The neck of a two-string fiddle passes through the sound box and carries the strings' pull. Heights are from its lower end.

- Bottom wall of the box: inner face at 20 mm, takes the thrust. Its opening, 10.96 mm across by 17.96 mm front to rear, continues into the base below and must stop the neck turning.
- Top wall: oval hole from 82 to about 92 mm, 16.8 × 20.8 mm at its lower mouth, widening by 1 mm in 95.
- A 3.5 mm wood screw comes up the axis to 28.5 mm.
- Two pegs, front to rear, at 581 and 658 mm. Their 1:20 cones are 9 mm thick 46 mm in front of the axis and widen rearward.
- A hand and a sliding cord need a uniform shaft up to 475 mm.
- Top end: a 24 × 29 mm oval for an ornament on a 6 mm dowel, set 11 mm deep, 2 mm in front of centre.
- Load: 118 N, 44 mm in front of the axis at the box.
- Removable; 3,000 a year.

One piece of rosewood, grain along the shaft, is routed from both sides of a plank; the peg bores follow from the rear. Nothing is undercut from either side.

The shaft is a 17 × 21 mm oval, deeper in the direction of the pull: 118 N × 44 mm gives 7 MPa. The foot tapers to wedge in the top wall. Below it, flats 11 and 18 mm apart form the tenon, and two shoulders take the thrust. Foot and tenon are 0.04 mm oversize, so they hold without glue and can be knocked out. A 2.5 mm pilot, 30 mm deep, guides the screw.

For the pegs the shaft swells to a block 23 mm square over its crowned sides, which leaves almost 6 mm beside each bore at mid-depth and 2.8 mm at the rear face. The bores are 0.03 mm under the cones so that these wedge.

The head's end face leans back by 40 degrees, but its centre line bends to about 70 degrees from the shaft, and so from the grain. The curve is gentle, because a tighter one would cut more of the grain short.

The part in FreeCAD (millimetres):

```python
"""Neck."""

import FreeCAD as App
import Part
from FreeCAD import Vector

BOX_Z = 61
BORE_R = 31
SHAFT = (8.5, 10.5)  # half axes of the oval
FOOT, FOOT_LENGTH = (8, 10), 95  # inside the box the shaft tapers to this oval
TENON, TENON_LENGTH, RUN_OUT = (11, 18), 20, 6  # through the bottom stave and into the base
NECK_Y, FOOT_Z = 36.5, BOX_Z - BORE_R - TENON_LENGTH
BLOCK_WIDTH, BLOCK_DEPTH, BLOCK_FLAT = 23, 23, 17.5
FLARE = [(490, *SHAFT), (520, 9, 11.5), (536, 9.5, 12.5)]  # z, half axes
BLOCK = [(544, 14, 18), (694, 14, 18)]
HEAD = [  # y, z, lean, half axes
    (0, 702, 0, 9.5, 12.5), (-0.5, 713, 0, 8.5, 10.5), (-1, 728, 0, 8, 9.5), (1, 744, 12, 8, 9.5),
    (8, 760, 28, 8.5, 10), (19, 772.5, 38, 9.5, 11), (29, 779.5, 40, 10.5, 12.5), (37, 782.5, 40, 12, 14.5)]
DOWEL_HOLE = 6.1
DOWEL_DEPTH = 12
DOWEL_RISE = 2
PEG_Z, PEG_PITCH, PEG_TIP_Y = 581, 77, -9.5
PEG_HEIGHTS = [FOOT_Z + PEG_Z + k * PEG_PITCH for k in range(2)]  # over the floor
PEG_TIP_D = 9
PEG_TAPER = 1 / 20
SHANK_LENGTH = 66
PEG_WEDGE = 0.03  # the cone is this much larger than its bore
SCREW_PILOT = 2.5
SCREW_PILOT_DEPTH = 30


def peg_r(z):
    return (PEG_TIP_D + PEG_TAPER * z) / 2


def head_plane(y, z, lean):
    return App.Placement(Vector(0, y, z), App.Rotation(Vector(1, 0, 0), -lean))


HEAD_END = head_plane(*HEAD[-1][:3])


def oval_wire(plane, a, b):
    """An oval with half axes a across and b, the longer one, from front to rear."""
    major, minor = plane.multVec(Vector(0, b, 0)), plane.multVec(Vector(-a, 0, 0))
    return Part.Wire(Part.Ellipse(major, minor, plane.Base).toShape())


def loft_ovals(rows, ruled=False):
    """A loft through ovals, given as rows of y, z, lean, half axes."""
    wires = [oval_wire(head_plane(y, z, lean), *oval) for y, z, lean, *oval in rows]
    return Part.makeLoft(wires, True, ruled, False, 8)


def neck_blank():
    """The neck before its tenon and holes are cut."""
    foot, block = [(0, *FOOT), (FOOT_LENGTH, *SHAFT)], [FLARE[-1], *BLOCK, (HEAD[0][1], *HEAD[0][3:])]
    neck = Part.Face(oval_wire(head_plane(0, FOOT_LENGTH, 0), *SHAFT)).extrude(
        Vector(0, 0, FLARE[0][0] - FOOT_LENGTH)
    )
    for rows, ruled in ((foot, True), (FLARE, False), (block, True)):
        neck = neck.fuse(loft_ovals([(0, z, 0, *oval) for z, *oval in rows], ruled))
    neck = neck.fuse(loft_ovals(HEAD))

    # the peg block is flat in front and behind, and crowned at the sides
    x, y, z = BLOCK_FLAT / 2, BLOCK_DEPTH / 2, FLARE[0][0]
    height = HEAD[2][1] - z
    crowned = Part.Wire([
        Part.Arc(Vector(x, -y, z), Vector(BLOCK_WIDTH / 2, 0, z), Vector(x, y, z)).toShape(),
        Part.LineSegment(Vector(x, y, z), Vector(-x, y, z)).toShape(),
        Part.Arc(Vector(-x, y, z), Vector(-BLOCK_WIDTH / 2, 0, z), Vector(-x, -y, z)).toShape(),
        Part.LineSegment(Vector(-x, -y, z), Vector(x, -y, z)).toShape(),
    ])
    surround = Part.makeBox(
        2 * BLOCK_WIDTH, 2 * BLOCK_DEPTH, height, Vector(-BLOCK_WIDTH, -BLOCK_DEPTH, z)
    ).cut(Part.Face(crowned).extrude(Vector(0, 0, height)))
    return neck.cut(surround)


neck = neck_blank()

for side in (-1, 1):
    # the tenon's cheeks and shoulders
    cheek = Part.makeBox(
        SHAFT[0],
        2 * SHAFT[1],
        TENON_LENGTH,
        Vector(side * (TENON[0] + SHAFT[0]) / 2 - SHAFT[0] / 2, -SHAFT[1], 0),
    )
    neck = neck.cut(cheek)

for side in (-1, 1):
    # its front and rear flats, which run out above the shoulders
    x = -SHAFT[0]
    inner, middle, outer = [side * (TENON[1] / 2 + k * RUN_OUT) for k in range(3)]
    bottom_in, top_in = Vector(x, inner, -RUN_OUT), Vector(x, inner, TENON_LENGTH)
    bottom_out, top_out = Vector(x, outer, -RUN_OUT), Vector(x, outer, TENON_LENGTH)
    profile = Part.Wire([
        Part.LineSegment(bottom_in, top_in).toShape(),
        Part.Arc(top_in, Vector(x, middle, TENON_LENGTH + RUN_OUT), top_out).toShape(),
        Part.LineSegment(top_out, bottom_out).toShape(),
        Part.LineSegment(bottom_out, bottom_in).toShape(),
    ])
    neck = neck.cut(Part.Face(profile).extrude(Vector(2 * SHAFT[0], 0, 0)))

for z in PEG_HEIGHTS:
    bore = Part.makeCone(
        peg_r(0) - PEG_WEDGE / 2,
        peg_r(SHANK_LENGTH) - PEG_WEDGE / 2,
        SHANK_LENGTH,
        Vector(0, PEG_TIP_Y - NECK_Y, z - FOOT_Z),
        Vector(0, 1, 0),
    )
    neck = neck.cut(bore)

dowel_hole = Part.makeCylinder(
    DOWEL_HOLE / 2,
    DOWEL_DEPTH,
    HEAD_END.multVec(Vector(0, -DOWEL_RISE, 0)),
    HEAD_END.Rotation.multVec(Vector(0, 0, -1)),
)
screw_pilot = Part.makeCylinder(SCREW_PILOT / 2, SCREW_PILOT_DEPTH)

result = neck.cut(dowel_hole).cut(screw_pilot)
Part.show(result)
```
